Two free wheels carry the rear of a robot vacuum, and each needs a hub: 400,000 a year. Datum: the wheel's centre, on its axis. It turns on a fixed steel pin, 2.5 mm across and 28 mm long. The wheel house leaves 14 mm between its side walls at the pin, and each wall leans in by about 1 degree toward the top. A rubber tyre, 11 mm wide with a free bore of 23.3 mm, is stretched over the hub and should sit on a diameter of 24 mm; it must not wander off. Each wheel carries 2.1 N and turns at up to 155 rpm, through dust and hair, with no servicing. The robot's drive is weak, so the wheel must turn easily. The house's walls must never touch the tyre, even if the wheel has slid along its pin.

Load is no issue: 2.1 N on a bore of 2.5 x 12 mm is 0.07 MPa. So ABS will do, running straight on the pin with 0.2 mm of play, which dust is less likely to clog than a close fit.

The middle boss is 12.4 mm long, and the rim 11 mm wide. The boss therefore meets the wall first and keeps the tyre about 0.5 mm away from it, even at the top; it rubs at a small radius, where it brakes least. Its length also keeps the wheel from wobbling.

Rim and boss are joined by a web 1.5 mm thick in the middle plane, and the rim's wall is 1.5 mm too, so the moulding cools evenly. Both sides are alike, and the worker can't fit it the wrong way round. The rim's edges are bevelled to let the tyre slip on. I put the gate on the rim, where the tyre hides it.

The part in build123d (millimetres):

```python
"""Idler hub."""

import math
from build123d import *

THIN = 1.5
THIN_R = THIN / 2
DRAFT = 1.0
WHEEL_W = 11
RIM_D = 24
IDLER_PIN_D = 2.5
HOOD_X = 7.2
RUN = 0.2


def lean(height, angle=DRAFT):
    return abs(height) * math.tan(math.radians(angle))


def outline(points):
    """A face through corners (u, v); a third number rounds that corner."""
    with BuildSketch() as face:
        Polygon(*[p[:2] for p in points], align=None)
        for u, v, *radius in points:
            if radius:
                fillet(face.vertices().sort_by_distance((u, v, 0))[0], radius[0])
    return face.sketch


def place(solid, places, mode):
    with Locations(*places):
        add(solid, mode=mode)


def turn(profile, places=((0, 0),), mode=Mode.ADD):
    """Revolves a profile of (radius, height) about the upright through each place."""
    place(revolve(Plane.XZ * outline(profile), Axis.Z, mode=Mode.PRIVATE), places, mode)


def hole(d, z0, z1, places=((0, 0),), draft=0, lead=0.0):
    """A hole from its mouth at z0 to z1, with a lead-in."""
    mouth = [(d / 2 + lead, z0), (d / 2, z0 + math.copysign(lead, z1 - z0))] if lead else [(d / 2, z0)]
    turn([(0, z0), *mouth, (d / 2 - lean(z1 - z0, draft), z1), (0, z1)], places, Mode.SUBTRACT)


bore = IDLER_PIN_D + RUN
boss = HOOD_X - 1
lead = 0.3

rim, half = RIM_D / 2, WHEEL_W / 2
side = [(3.1, boss), (3.2, THIN / 2, THIN_R), (rim - THIN, THIN / 2, THIN_R), (rim - THIN + 0.1, half), (rim - 0.3, half), (rim - 0.05, half - 0.5)]
with BuildPart() as hub:
    turn([(0, boss), *side, (rim, 0), *((r, -z, *radius) for r, z, *radius in side[::-1]), (0, -boss)])
    hole(bore, boss, 0, lead=lead)
    hole(bore, -boss, 0, lead=lead)

result = hub.part
```
